- Carries one rear wheel of a table-top machine that is tipped and rolled to a new place.
- Datum: the housing's outer side face. Outward is positive.
- Bearing: a plastic bore through the housing from −19.5 to 0 mm, 4.25 mm at the outer end and wider inside. The axle turns in it.
- Wheel: polypropylene, hub from 0.2 to 8.3 mm with a blind 3.9 mm bore, whose floor is at 7.1 mm. It must turn with the axle and not come off.
- The axle goes in from outside and must be held from inside, where there is free space beyond −19.5 mm.
- Load: at worst the whole 16 N weight on one wheel, 5 mm outside the face.
- Two per machine: 20,000 a year.

A stub for each wheel, rather than one long axle, leaves the middle of the machine free. The bore sets 4 mm. At 16 N × 5 mm = 80 N mm the bending stress is 80 / 6.3 = 13 MPa, so plain C10C will do.

The stub is 29 mm long. Its outer end is knurled and pressed into the 3.9 mm bore, because polypropylene is slippery and would work off a smooth pin. It stops 0.3 mm short of the hole's floor.

Inside the housing a groove 0.7 mm wide and 3.2 mm across the floor takes a snap-on clip, which can be fitted after the wheel. The clip leaves a few tenths of end play, so the wheel turns freely.

Heading, with the groove and knurl rolled, wastes no steel at 20,000 a year. Both ends are chamfered, and zinc keeps off rust.

The part in build123d (millimetres):

```python
"""Axle. Z runs outward from the machine's middle; the housing's outer side face is at Z = 53.5."""

from build123d import *

PIN_CHAMFER = 0.4
AXLE_D = 4
AXLE_ENDS = (31.3, 60.3)
AXLE_CLIP = 33.1
CLIP_GROOVE_D, CLIP_GROOVE = 3.2, 0.7  # DIN 6799 3.2


def outline(*corners):
    """A polygon; a corner given as (x, y, r) is rounded."""
    with BuildSketch() as shape:
        Polygon(*[c[:2] for c in corners], align=None)
        for c in corners:
            if len(c) > 2:
                fillet(shape.vertices().sort_by_distance((c[0], c[1], 0))[0], c[2])
    return shape.sketch if shape.sketch.face().normal_at().Z > 0 else Sketch([-shape.sketch.face()])


def lathe(*profile, plane=Plane.XZ, axis=Axis.Z):
    """A solid of revolution from the corners (radius, height) of its section."""
    with BuildPart() as body:
        revolve(plane * outline(*profile), axis)
    return body.part


def rod(d, start, end, bevel):
    with BuildPart() as pin:
        with BuildSketch(Plane.XY.offset(start)):
            Circle(d / 2)
        extrude(amount=end - start)
        chamfer(pin.edges().filter_by(GeomType.CIRCLE), bevel)
    return pin.part


def groove(d, start, width):
    add(lathe((d / 2, start), (d, start), (d, start + width), (d / 2, start + width)), mode=Mode.SUBTRACT)


# A stub with a groove for the clip inside the shell. The knurl for the wheel is drawn smooth
with BuildPart() as axle:
    add(rod(AXLE_D, *AXLE_ENDS, PIN_CHAMFER))
    groove(CLIP_GROOVE_D, AXLE_CLIP, CLIP_GROOVE)

result = axle.part
```
